- Holds down the bearing pair that locates a robot's lifting screw.
- Datum: the bearings' top face. They have an outside of 26 mm; the fixed outer ring begins at Ø21.2, and all within that turns.
- The screw's collar there is Ø15.
- The seat lies in a recess of Ø44, whose floor is 0.5 mm below the datum and has four M3 threads on Ø34 at 45°, 135°, 225° and 315°.
- Another part covers the recess 4 mm above the datum, so nothing may rise higher.
- Load: up to 1000 N upward, when the screw pushes the tool down at its peak.
- Yearly number: 400.

With 4 mm of height, a flat ring with sunk screws is the obvious shape. I cut it by laser from 3 mm S235, countersink it in a jig and zinc-plate it.

The bore is Ø21.5, so it presses on the outer ring over about 1.8 mm and clears the turning collar by 3.2 mm. The outside is Ø43, 0.5 mm a side less than the recess. As the bearings stand 0.5 mm proud of the floor, the plate meets them first and truly clamps. Its top stays 1 mm under the cover.

The clamp must outdo the 1000 N, or the bearings lift at the peak. So each M3 is tightened to 0.3 N·m, which gives about 500 N, or 100 MPa in the screw, and 2000 N in all. The plate touches nothing outside the bearings, so it bends as a whole ring. Cut it across, midway between the screws: on each half two screws pull with 1000 N at 12.02 mm from the cut, and the bearing, which bears at the edge of its flat face, Ø25, pushes back with 1000 N at 7.96 mm. That makes 6 x 1000 x 4.06 / (2 x 10.75 x 3²) = 126 MPa on average. A flat ring is strained most at its bore, here 1 / ln(21.5 / 10.75) = 1.44 times the average, or 182 MPa, and S235 yields at 235 MPa. The load adds only a few per cent: under 2000 N the plate gives about 0.02 mm and the bearings' outer rings 0.001 mm, so nearly all of the 1000 N goes to ease the rings on their seat.

The usual 1.2 N·m for an M3 would give four times the clamp, some 500 MPa even on average, and bend the plate for good. The 0.3 N·m therefore belongs on the assembly drawing, with medium threadlocker, as screws so lightly tightened could work loose.

The model, in build123d:

```python
"""Bearing retainer."""

import math
from typing import NamedTuple
from build123d import *

UP = 1
PITCH = {3: 0.5, 4: 0.7, 5: 0.8, 6: 1, 8: 1.25, 10: 1.5, 12: 1.75}
CLEARANCE = {3: 3.4, 4: 4.5, 5: 5.5, 6: 6.6, 8: 9, 10: 11, 12: 13, 16: 17.5}
SUNK_HEAD = 2.24  # ISO 10642: head over thread diameter


def evenly(count, first=0):
    return [first + 360 * k / count for k in range(count)]


def around(radius, angles, x=0, y=0):
    return [(x + radius * math.cos(math.radians(a)), y + radius * math.sin(math.radians(a))) for a in angles]


class Holes(NamedTuple):
    """Like holes from one face. kind: tapped, tapped through, through, flat (a counterbore or spot face), reamed or sunk."""

    kind: str
    at: list
    z: float
    way: int
    d: float
    depth: float


RETAINER_D, RETAINER_T, RETAINER_SCREWS = 43, 3, around(17, evenly(4, 45))


def section(points):
    return Face(Wire.make_polygon([(r, 0, z) for r, z in points]))


def rod(d, z0, z1, at=((0, 0),), mode=Mode.ADD):
    with Locations(*[(x, y, (z0 + z1) / 2) for x, y in at]):
        Cylinder(d / 2, abs(z1 - z0), mode=mode)


def cutter(points, way):
    """A round hollow of (r, depth) points."""
    return Solid.revolve(section([(0, way), (points[0][0], way), *[(r, -way * t) for r, t in points], (0, -way * points[-1][1])]), 360, Axis.Z)


def sink(points, at, z, way):
    with Locations(*[(x, y, z) for x, y in at]):
        add(cutter(points, way), mode=Mode.SUBTRACT)


def core_depth(holes):
    return holes.depth + 2.5 * PITCH[holes.d]


def hole_points(holes):
    r, depth = holes.d / 2, holes.depth
    if holes.kind == "flat":
        return [(r, 0), (r, depth)]
    if holes.kind == "tapped":
        core = r - PITCH[holes.d] / 2
        return [(r, 0), (r, depth), (core, depth), (core, core_depth(holes))]
    if holes.kind == "reamed":
        return [(r + 0.3, 0), (r, 0.3), (r, depth)]
    if holes.kind == "sunk":
        head, shank = SUNK_HEAD * r, CLEARANCE[holes.d] / 2
        return [(head, 0), (shank, head - shank), (shank, depth + 1)]
    return [(r, 0), (r, depth + 1)]


def drill(*patterns):
    for holes in patterns:
        sink(hole_points(holes), holes.at, holes.z, holes.way)


RETAINER_HOLES, RETAINER_BORE = Holes("sunk", RETAINER_SCREWS, RETAINER_T, UP, 3, RETAINER_T), 21.5

with BuildPart() as part:
    rod(RETAINER_D, 0, RETAINER_T)
    rod(RETAINER_BORE, 0, RETAINER_T, mode=Mode.SUBTRACT)
    drill(RETAINER_HOLES)

result = part.part
```
